A servo has to stand in line above a vertical ball screw on a laser gantry, and 100 seats a year must join it to the bearing housing and hold down the bearings. From the screw's axis at the housing's top face, M4 screws rise 7 mm at X = ±21, Y = ±8; the 26 mm bearing bore is free for its top 1.7 mm, down to the outer ring's shim, which is picked for 0.02 mm of squeeze; a locknut 18.5 mm across reaches 6 mm up, and a 32 mm coupling spans 11 to 43 mm, with M3 clamp screws facing front at X = -11, 39 mm up, and X = 11, 15 mm up. The servo's face belongs 58 mm up, with a 60 mm square flange, a 50 x 3 mm pilot and four M4 on a 70 mm circle; it gives 3.8 N m, the screw can push up with 2.14 kN, a plate stands 25 mm behind the axis to 13 mm up, and hoses pass 40 mm in front.

The seat must line up two shafts, so both centring features belong to one piece, milled from 6061. A 25.96 mm spigot below enters the bearing bore, and a 50 mm recess above takes the servo's pilot.

The spigot is 1.7 mm long, which alone would only touch the shim; the shim is picked for 0.02 mm of squeeze, and so the spigot also presses on the bearings' outer rings. An upward push of 2.14 kN passes through it into four M4 screws, 535 N each.

Inside, a 36 mm bore leaves 2 mm around the coupling, and a 21 mm hole in the floor clears the locknut. Two holes in the front, 8.5 and 6.5 mm, let a key reach the clamp screws, so the motor can be changed without opening the bearings. The brake that holds up the slide is in the motor, and the screw can run back without it: prop the slide before loosening a clamp screw.

The body is 54 x 44 mm. Its narrow depth clears the plate behind by 3 mm, and its width holds the lower threads beside the bore. Only the top 8 mm spread to 60 mm square for the servo, above that plate. There the M4 threads go right through.

The model, in OpenSCAD:

```openscad
// Motor seat. It stands on z = 0, the housing's top face; Z_TOP, SEAT_TOP and the clamp screws' z are heights in the machine, where that face lies at 457.

$fn = 96;
eps = 0.01;

PITCH_M4 = 0.7;
BREAK = 0.5;  // edge break and lead-in

function pair(half) = [-half, half];

Z_TOP = 457;
SEAT_W = 54;
SEAT_D = 44;
SEAT_TOP = 515;
SEAT_FLANGE_T = 8;
SEAT_BORE = 36;
SEAT_FLOOR = 7;
SPIGOT_H = 1.7;
SPIGOT_BORE = 21;
SEAT_R = 2;
SERVO_R = 3;
SEAT_SCREWS = [for (x = pair(21), y = pair(8)) [x, y]];
CLAMP_SCREWS = [[-11, 496, 8.5], [11, 472, 6.5]];  // the coupling's screws: x, z and the diameter of the key hole in the seat
SERVO_W = 60;
SERVO_PILOT = 50;
SERVO_PCD = 70;
SERVO_SCREWS = [for (x = pair(SERVO_PCD / 2 * cos(45)), y = pair(SERVO_PCD / 2 * sin(45))) [x, y]];
FIXED_BEARING = [10, 15, 26, 8];
SPIGOT_D = FIXED_BEARING[2] - 0.04;

high = SEAT_TOP - Z_TOP;

module rounded_block(w, d, h, r) {
    linear_extrude(h)
        offset(r = r)
            square([w - 2 * r, d - 2 * r], center = true);
}

// Holes open at the origin and go down along -z.
module drilled(d, depth) {
    translate([0, 0, -depth])
        cylinder(d = d, h = depth + eps);
}

// Thread at the major diameter; a blind one is drilled three pitches deeper.
module tapped_m4(depth, through = false) {
    drilled(4, through ? depth + eps : depth);
    if (!through)
        drilled(4 - PITCH_M4, depth + 3 * PITCH_M4);
}

module led_in(d) {
    translate([0, 0, -BREAK])
        cylinder(r1 = d / 2, r2 = d / 2 + BREAK + eps, h = BREAK + eps);
}

module reamed(d, depth) {
    drilled(d, depth);
    led_in(d);
}

// centres the seat and clamps the outer rings
module spigot() {
    translate([0, 0, -SPIGOT_H]) {
        cylinder(r1 = SPIGOT_D / 2 - BREAK, r2 = SPIGOT_D / 2, h = BREAK);
        translate([0, 0, BREAK])
            cylinder(d = SPIGOT_D, h = SPIGOT_H - BREAK + 1);
    }
}

module seat() {
    difference() {
        union() {
            rounded_block(SEAT_W, SEAT_D, high, SEAT_R);
            translate([0, 0, high - SEAT_FLANGE_T])
                rounded_block(SERVO_W, SERVO_W, SEAT_FLANGE_T, SERVO_R);
            spigot();
        }
        translate([0, 0, high]) {
            reamed(SERVO_PILOT, 3.5);
            drilled(SEAT_BORE, high - SEAT_FLOOR);
            drilled(SPIGOT_BORE, high + SPIGOT_H + eps);
            for (p = SERVO_SCREWS)
                translate(p)
                    tapped_m4(SEAT_FLANGE_T, through = true);
        }
        for (p = SEAT_SCREWS)
            translate(p)
                rotate([180, 0, 0])
                    tapped_m4(8.5);
        for (s = CLAMP_SCREWS)
            translate([s[0], -SEAT_D / 2, s[1] - Z_TOP])
                rotate([90, 0, 0])
                    drilled(s[2], SEAT_D / 2);
    }
}

seat();
```
